A steering servo on a crawler's front axle must push and pull the left knuckle through a straight rod.

- Ball centres: 67.3 mm apart with the steering straight.
- Each end takes a bought plastic rod end. From the ball's centre to the end of its shank is 12 mm, and the shank is 5.4 mm across.
- The rod ends screw onto M3 x 12 studs, with 6 mm of stud in each.
- Load: the stalled servo gives 1.47 N m on a 22 mm horn, turned up to 38° from square; both directions.
- Stones, mud and salt water from winter paths.
- 2,000 a year.

The length follows from the balls: 67.3 − 2 x 12 = 43.3 mm.

At full lock the servo pushes with 1,470 / (22 x cos 38°) = 85 N. The weakest section is the tapped end, where a 5 mm rod round an M3 thread keeps about 12.6 mm², so the stress is only 7 MPa. Buckling is no concern at this length. The diameter is therefore set by the thread: 5 mm leaves 1 mm of wall round it, and stays just under the rod end's shank.

6061-T6 bar suits this. It is light on the axle, and anodising protects its outside from salt. In the tapped holes salt water would eat the aluminium beside the steel studs, so these are set into the rod with thread locker, which fills the threads. An automatic lathe turns, chamfers and taps it.

The holes are 8 mm deep for 6 mm of stud, which leaves room for the tap's lead. Steel studs take the wear of the threads, so the rod itself needs no external thread that a stone could bend.

The part in build123d (millimetres):

```python
"""Drag link."""

import math
from build123d import *

WHEELBASE = 375
Z = Vector(0, 0, 1)
CUT = Mode.SUBTRACT
BALL_WIDE = 8
END_LONG = 12
STUD = 6
LINK_D = 5
HUB_Z = 72
GEAR_MODULE = 0.8
PORTAL_TEETH = (12, 25)
PORTAL_DROP = GEAR_MODULE * sum(PORTAL_TEETH) / 2
AXLE_Z, KINGPIN_Y, STEER_ARM = HUB_Z + PORTAL_DROP, 78, (27, 1)
SERVO_AT = (-12, -2, 28.2)
SERVO_OUTPUT = 10
HORN_LONG = 22


def sin(degrees):
    return math.sin(math.radians(degrees))


def tan(degrees):
    return math.tan(math.radians(degrees))


def bent(points, radii, closed=False):
    """The edges of a line through points, with its corners rounded."""
    edges, corners = [], []
    for k, (p, r) in enumerate(zip(points, radii)):
        if not r or not closed and k in (0, len(points) - 1):
            corners.append((p, None, p))
            continue
        a, b = (points[k - 1] - p).normalized(), (points[(k + 1) % len(points)] - p).normalized()
        half = a.get_angle(b) / 2
        corners.append((p + a * (r / tan(half)), p + (a + b).normalized() * (r / sin(half) - r), p + b * (r / tan(half))))
    for k, (start, middle, end) in enumerate(corners):
        if middle is not None:
            edges.append(Edge.make_three_point_arc(start, middle, end))
        following = corners[(k + 1) % len(corners)][0]
        if (closed or k + 1 < len(corners)) and (following - end).length > 1e-6:
            edges.append(Edge.make_line(end, following))
    return edges


def anticlockwise(corners):
    area = sum(a[0] * b[1] - b[0] * a[1] for a, b in zip(corners, [*corners[1:], corners[0]]))
    return list(corners) if area > 0 else list(corners)[::-1]


def outline(*corners):
    """A face through corners (u, v) or (u, v, radius)."""
    corners = anticlockwise(corners)
    return Face(Wire(bent([Vector(c[0], c[1]) for c in corners], [c[2] if len(c) > 2 else 0 for c in corners], True)))


def spun(profile, plane=Plane.XY):
    """The profile of (r, z) corners, revolved about the plane's normal."""
    return Solid.revolve(Plane.XZ * outline(*profile), 360, Axis.Z).moved(plane.location)


def turned(*profile, plane=Plane.XY, mode=Mode.ADD):
    add(spun(profile, plane), mode=mode)


def pin(at, way, d, length):
    return Solid.make_cylinder(d / 2, length, Plane(Vector(at), z_dir=Vector(way)))


def holes(places, way, d, depth):
    add([pin(at, way, d, depth) for at in places], mode=CUT)


def shaft(*steps, chamfer=0.3):
    """Turns (diameter, from z, to z) steps in a row, with both ends chamfered."""
    corners = [(d / 2, z) for d, *ends in steps for z in ends]
    (r0, z0), (r1, z1) = corners[0], corners[-1]
    turned((0, z0), (r0 - chamfer, z0), (r0, z0 + chamfer), *corners[1:-1], (r1, z1 - chamfer), (r1 - chamfer, z1), (0, z1))


def tapped_rod(d, long, deep):
    with BuildPart() as rod:
        shaft((d, 0, long))
        for z, way in ((0, Z), (long, -Z)):
            holes([(0, 0, z)], way, 3, deep)
    return rod.part


FRONT = -1


def on_axle(end, x, y, z):
    """A point given from the middle of that axle, with +x toward the truck's middle and +y to the truck's right."""
    return Vector(end * (WHEELBASE / 2 - x), y, AXLE_Z + z)


BALL_UP = 2 + BALL_WIDE / 2
HORN_BALL = (SERVO_AT[0] - 17.5 - BALL_WIDE / 2, SERVO_AT[1] - SERVO_OUTPUT, SERVO_AT[2] - HORN_LONG)


def arm_ball(end, s, above):
    return on_axle(end, -STEER_ARM[0], s * (KINGPIN_Y + STEER_ARM[1]), above * BALL_UP)


DRAG_LINK_ENDS = on_axle(FRONT, *HORN_BALL), arm_ball(FRONT, -1, 1)


def between(ends):
    return (ends[1] - ends[0]).length


ends = DRAG_LINK_ENDS

result = tapped_rod(LINK_D, between(ends) - 2 * END_LONG, STUD + 2)
```
